Spray and dirt from a 1.1 m roller brush, 130 mm across, must stay under this cover on the front of a nose-heavy robot. Measured from the roller's axis, a 20 mm thick beam has its front face 84 mm behind and its top 26 mm up. A slot in its rear face, 16 mm up, takes M5 nuts. Three straps on the beam, at the middle and 570 mm to each side, each offer two M4 nuts: one 108 mm up and 4 mm behind the axis, the other 71 mm up, in line with the beam's front face. Behind the left end a motor cover rests on this cover, 55 mm up, and needs an M3 nut there, 526 mm left of the middle and 115 mm behind the axis. End plates stand 1,162 mm apart. A bar for a rubber flap has its front face 161 mm ahead and its middle 14 mm up, drawn up on 2.5 mm spacers. The cover also carries a spray bar with nozzles, which must wet the glass just ahead of the bristles; in work the head tilts 6° nose down, with the glass 50 mm below the axis. Steps pass up to 7 mm above the axis's level in front. Wind, sun and hands load it lightly; 300 a year.

Weight counts most here, since all of it hangs over the front. I fold the hood from 1.2 mm 5052-H32 in six bends, which stiffen it along its length, and let the three straps carry it. It is powder coated white against the weather.

It is 1,160 mm long and so drops in with 1 mm of play at each end plate. The top stands about 43 mm above the bristles inside. The front falls at 45°, and the slope is a seat for the spray bar: a nozzle 90 mm down it, square to the sheet, sprays along a line 68 mm from the roller's axis. That just misses the 65 mm bristles and meets the glass about 45 mm ahead of the axis.

The front lip ends 8 mm above the axis, over the step. At the back a ledge covers the beam, and five tabs turn down behind it for screws. The tabs alone would not keep the spray in: the ledge stands 27 mm above the beam, and between the tabs that gap would be open to the rear over about 650 mm, so the roller would throw water out onto the wiped glass. The ledge therefore also turns down between the tabs, from the motor cover to the right end, in a flap 26 mm deep that ends 1 mm above the beam. It shares the tabs' bend and adds about 55 g. It is notched for the two arms behind the beam and for the cable that crosses it. The hose passes through a slot 12 mm wide, where a little spray can still get out.

CAD program (build123d, mm):

```python
"""Hood. x runs along the roller from its middle, y forward and z up; the roller's axis lies at y = 490, z = 65."""

import math
from functools import cache
from build123d import *

HEAD_X = 581
HOOD_X = HEAD_X - 1
BEAM_Y, BEAM_Z, BEAM_CELL = 396, (61, 81), 20  # 20 x 40 profile with slot 6: the middles of its two cells
BEAM_REAR = BEAM_Y - BEAM_CELL / 2
BEAM_FRONT = BEAM_Y + BEAM_CELL / 2
HOOD_T, HOOD_TOP, HOOD_LEDGE, HOOD_CHAMFER, HOOD_BROW, HOOD_FRONT, HOOD_LIP = 1.2, 174, 118.5, 15, 568, 655, 73  # the lip clears a 40 mm step with the bristles 15 deep
HOOD_TABS, TAB_LOW = ((-381, 78), (-164, 66), (0, 78), (164, 66), (381, 78)), 68  # middle and width
HOOD_FLAPS, FLAP_LOW, FLAP_R = ((-432, -118), (-106, 577)), 92, 3  # the flap between the tabs keeps the spray in, from the motor cover's foot to the right end; it is parted for the hose
FLAP_NOTCHES = ((-292, 16, 100), (-65, 12, 100), (292, 16, 100))  # middle, width and top, for the arms and the cable
HOOD_STRAPS = (-570, 0, 570)
HOOD_SCREW_Y = 486
HOOD_SCREW_Z = 136
MOTOR_COVER_SCREW = (-526, 375)
TONGUE = (20, 368)
FRONT_BAR = (10, 12)
FRONT_SCREWS = (-550, -330, -110, 110, 330, 550)
SPRAY_DOWN = 90
SPRAY_BODY = (14, 18)
SPRAY_FIN = (10, 4)
SPRAY_SCREWS = (-420, -180, 180, 420)
CLEAR = {3: 3.4, 4: 4.5, 5: 5.5, 6: 6.6, 8: 9}
CLINCH = {3: (4.2, 6.3, 1.5), 4: (5.4, 7.9, 2)}  # self-clinching nuts: hole, body and its height
LEAD_IN = 0.5  # chamfer on shafts, seats and bores
EDGE_BREAK, LONG_EDGE = 0.3, 15  # cut edges that a hand meets are broken so much; those over this length are drawn so
RIGHT = (1, 0, 0)
AHEAD = (0, 1, 0)
ASTERN = (0, -1, 0)
UP = (0, 0, 1)
DOWN = (0, 0, -1)


def at(x, y, z, axis=UP, across=None):
    """A place whose z points along axis."""
    return Plane((x, y, z), x_dir=across or (UP if abs(Vector(axis).X) > 0.01 else RIGHT), z_dir=axis).location


def outline(corners):
    """A face through corners (x, y) or (x, y, radius)."""
    with BuildSketch(mode=Mode.PRIVATE) as shape:
        Polygon(*[c[:2] for c in corners], align=None)
        for x, y, *radius in corners:
            if radius and radius[0]:
                fillet(shape.vertices().sort_by_distance((x, y, 0))[0], radius[0])
    face = shape.face()
    return face if face.normal_at().Z > 0 else -face


def strip(points, t):
    """The section of a sheet, bent at an inner radius of t: one face runs through the points and the metal lies to their left."""
    points = [Vector(p) for p in points]
    normals = [Vector(0, 0, 1).cross(b - a).normalized() for a, b in zip(points, points[1:])]
    near, far = [], []
    for p, before, after in zip(points, normals[:1] + normals, normals + normals[-1:]):
        q, turn = p + (before + after) * (t / (1 + before.dot(after))), before.cross(after).Z
        radii = (0, 0) if abs(turn) < 1e-9 else (2 * t, t) if turn > 0 else (t, 2 * t)
        near.append((p.X, p.Y, radii[0]))
        far.append((q.X, q.Y, radii[1]))
    return outline(near + far[::-1])


def cut_edges(sheet):
    """The long, straight edges at which two faces of a sheet meet square."""
    normals = {}
    for face in sheet.faces():
        for edge in face.edges().filter_by(GeomType.LINE):
            normals.setdefault(edge, []).append(face.normal_at(edge.center()))
    return ShapeList(edge for edge, pair in normals.items() if edge.length > LONG_EDGE and abs(pair[0].dot(pair[-1])) < 0.1)


def brushed(folded):
    """A bent piece that is too large for the tumbler: its blank is brushed on both faces, which breaks the cut edges."""
    with BuildPart() as sheet:
        add(folded)
        chamfer(cut_edges(sheet.part), EDGE_BREAK)
    return sheet.part


def turned(profile):
    """A solid of revolution about z through corners (r, z)."""
    with BuildPart(mode=Mode.PRIVATE) as solid:
        with BuildSketch(Plane.XZ):
            add(outline(profile))
        revolve(axis=Axis.Z)
    return solid.part


def steps(z, *sections, lead=LEAD_IN):
    """Corners (r, z) of a stepped shaft or bore from z on: each section is a diameter and where it ends. Outside corners get a lead-in."""
    corners, radii = [], [0, *(d / 2 for d, _ in sections), 0]
    for before, (d, end), after in zip(radii, sections, radii[2:]):
        r, way = d / 2, math.copysign(1, end - z)
        corners += [(r - lead, z), (r, z + way * lead)] if lead and r - before > lead else [(r, z)]
        corners += [(r, end - way * lead), (r - lead, end)] if lead and r - after > lead else [(r, end)]
        z = end
    return corners


def shaft(z, *sections, lead=LEAD_IN):
    return turned([(0, z), *steps(z, *sections, lead=lead), (0, sections[-1][1])])


@cache
def drilled(d, depth):
    """A plain hole below z = 0."""
    return shaft(0, (d, -depth), lead=0)


HOOD_KNEE = HOOD_TOP - (HOOD_FRONT - HOOD_BROW)  # the front slope falls at 45 degrees
FRONT_BAR_Z = HOOD_LIP + FRONT_BAR[1] / 2
SLOPE_IN, SLOPE_DOWN = Vector(0, -1, -1).normalized(), Vector(0, 1, -1).normalized()
SPRAY = Plane(Vector(0, HOOD_BROW, HOOD_TOP) + SLOPE_IN * HOOD_T + SLOPE_DOWN * SPRAY_DOWN, x_dir=RIGHT, z_dir=SLOPE_IN).location  # the spray bar's seat: y points up the slope
SPRAY_SCREW_Y = -(SPRAY_BODY[0] + SPRAY_FIN[0]) / 2
HOOD_TOP_SCREWS = [at(x, HOOD_SCREW_Y, HOOD_TOP) for x in HOOD_STRAPS]
HOOD_REAR_SCREWS = [at(x, BEAM_FRONT - HOOD_T, HOOD_SCREW_Z, ASTERN) for x in HOOD_STRAPS]
HOOD_TAB_SCREWS = [at(x, BEAM_REAR - HOOD_T, BEAM_Z[1], ASTERN) for x, _ in HOOD_TABS]
HOOD_FRONT_SCREWS = [at(x, HOOD_FRONT, FRONT_BAR_Z, AHEAD) for x in FRONT_SCREWS]
HOOD_SPRAY_SCREWS = [SPRAY * at(x, SPRAY_SCREW_Y, -HOOD_T, DOWN) for x in SPRAY_SCREWS]


def rear_flap(start, end):
    """A piece of the flap behind the beam, with its tabs and notches."""
    ledge, tab, edge = HOOD_LEDGE + HOOD_T, BEAM_REAR - HOOD_T, [(start, FLAP_LOW)]
    for x, width, z in sorted([*((x, width, TAB_LOW) for x, width in HOOD_TABS), *FLAP_NOTCHES]):
        if start < x < end:
            edge += [(x - width / 2, FLAP_LOW), (x - width / 2, z), (x + width / 2, z), (x + width / 2, FLAP_LOW)]
    edge.append((end, FLAP_LOW))
    with BuildPart(mode=Mode.PRIVATE) as flap:
        with BuildSketch(Plane.YZ.offset(start - 1)):
            add(strip([(BEAM_Y, ledge), (tab, ledge), (tab, TAB_LOW - 1)], HOOD_T))
        extrude(amount=end - start + 2)
        with BuildSketch(Plane.XZ.offset(-BEAM_Y - 1)):
            add(outline([(start, HOOD_TOP), *((x, z, FLAP_R) for x, z in edge), (end, HOOD_TOP)]))
        extrude(amount=2 * BEAM_CELL, mode=Mode.INTERSECT)
    return flap.part


def folded_hood():
    wall, ledge, tab = BEAM_FRONT - HOOD_T, HOOD_LEDGE + HOOD_T, BEAM_REAR - HOOD_T
    with BuildPart() as hood:
        with BuildSketch(Plane.YZ):
            add(strip([(HOOD_FRONT, HOOD_LIP), (HOOD_FRONT, HOOD_KNEE), (HOOD_BROW, HOOD_TOP), (wall + HOOD_CHAMFER, HOOD_TOP), (wall, HOOD_TOP - HOOD_CHAMFER), (wall, ledge), (tab + 2 * HOOD_T, ledge)], HOOD_T))
        extrude(amount=HOOD_X, both=True)
        for ends in HOOD_FLAPS:
            add(rear_flap(*ends))
        with Locations(*HOOD_TOP_SCREWS, *HOOD_REAR_SCREWS, *HOOD_FRONT_SCREWS, *HOOD_SPRAY_SCREWS):
            add(drilled(CLEAR[4], HOOD_T), mode=Mode.SUBTRACT)
        with Locations(*HOOD_TAB_SCREWS):
            add(drilled(CLEAR[5], HOOD_T), mode=Mode.SUBTRACT)
        with BuildSketch(Plane.XY.offset(HOOD_LEDGE)):
            with Locations((MOTOR_COVER_SCREW[0], TONGUE[1])):
                RectangleRounded(TONGUE[0], BEAM_Y - TONGUE[1], 3, align=(Align.CENTER, Align.MIN))
            with Locations(MOTOR_COVER_SCREW):
                Circle(CLINCH[3][0] / 2, mode=Mode.SUBTRACT)
        extrude(amount=HOOD_T)
    return hood.part


with BuildPart() as hood:
    add(folded_hood())
    chamfer(cut_edges(hood.part).filter_by(Axis.X, reverse=True), EDGE_BREAK)  # the ends and tabs, then the ledge and lip

result = brushed(hood.part)
```
